Each slot of a motor's stator needs a strip that keeps the wires from coming out into the rotor and insulates them from the steel at the slot's mouth.

- Stator core: 75 mm long. The mouth is 2.2 mm wide, and the slot behind it begins at 31.2 mm radius.
- Slot liner: film on both flanks, open toward the mouth. The clear width inside it is 3.9 mm at 31.2 mm radius and grows by 0.26 mm per mm outward. It stands 2.5 mm out of the core at both ends.
- Wires: 0.5 mm, enamelled, 400 V winding, packed behind the strip.
- The rotor's surface is at 29.7 mm radius.
- Coil heads begin 3 mm beyond the core.
- The strip goes in endways together with the coils; varnish follows.
- 120,000 a year, 24 per motor.

A flat strip would close the mouth but leave a path round its edges from wire to steel. So the wedge is a U: its base lies across the mouth and its legs reach 3 mm back inside the liner, where the films overlap.

The base is 3.9 mm wide over a 2.2 mm mouth, so it overlaps the steel by about 0.8 mm at each side and can't slip through toward the rotor. The legs spread with the liner's flanks, and the packed wires press them outward. The outer corners have a 0.5 mm radius.

Film 0.25 mm thick is stiff enough in this shape to be pushed in endways and takes little room from the copper. The length is 80 mm, the same as the liner's, so the overlap continues past both ends of the core. The strips are die-cut from polyester film and formed hot, so that they keep their U until the varnish sets.

CAD program (FreeCAD, mm):

```python
"""Slot wedge."""

import math
import FreeCAD as App
import Part
from FreeCAD import Vector

STACK_L = 75
SLOTS = 24
TOOTH_W = 3.8
SLOT_FROM = 31.2
SLOT_ANGLE = 180 / SLOTS  # the flanks of a slot lean by this, so that the teeth are parallel
LINER_T, CUFF = 0.25, 2.5
WEDGE_T, WEDGE_LAP, WEDGE_R = 0.25, 3, 0.5  # a U of film whose legs lie inside the liner


def tan(degrees):
    return math.tan(math.radians(degrees))


def flank(inset, x):
    """Half the width of a stator slot at x."""
    return x * tan(SLOT_ANGLE) - (TOOTH_W / 2 + inset) / math.cos(math.radians(SLOT_ANGLE))


def slot_nose(inset):
    """The narrow end of a lined slot, as far as the wedge's legs reach."""
    start, end = SLOT_FROM + inset, SLOT_FROM + WEDGE_LAP
    v_start, v_end = flank(LINER_T + inset, start), flank(LINER_T + inset, end)
    points = [
        Vector(start, -v_start, -CUFF),
        Vector(end, -v_end, -CUFF),
        Vector(end, v_end, -CUFF),
        Vector(start, v_start, -CUFF),
    ]
    face = Part.Face(Part.makePolygon(points + points[:1]))
    nose = face.extrude(Vector(0, 0, STACK_L + 2 * CUFF))
    corners = [e for e in nose.Edges if e.Length > STACK_L and e.CenterOfMass.x < start + 0.01]
    return nose.makeFillet(WEDGE_R - inset, corners)


wedge = slot_nose(0).cut(slot_nose(WEDGE_T))

result = wedge
Part.show(result)
```
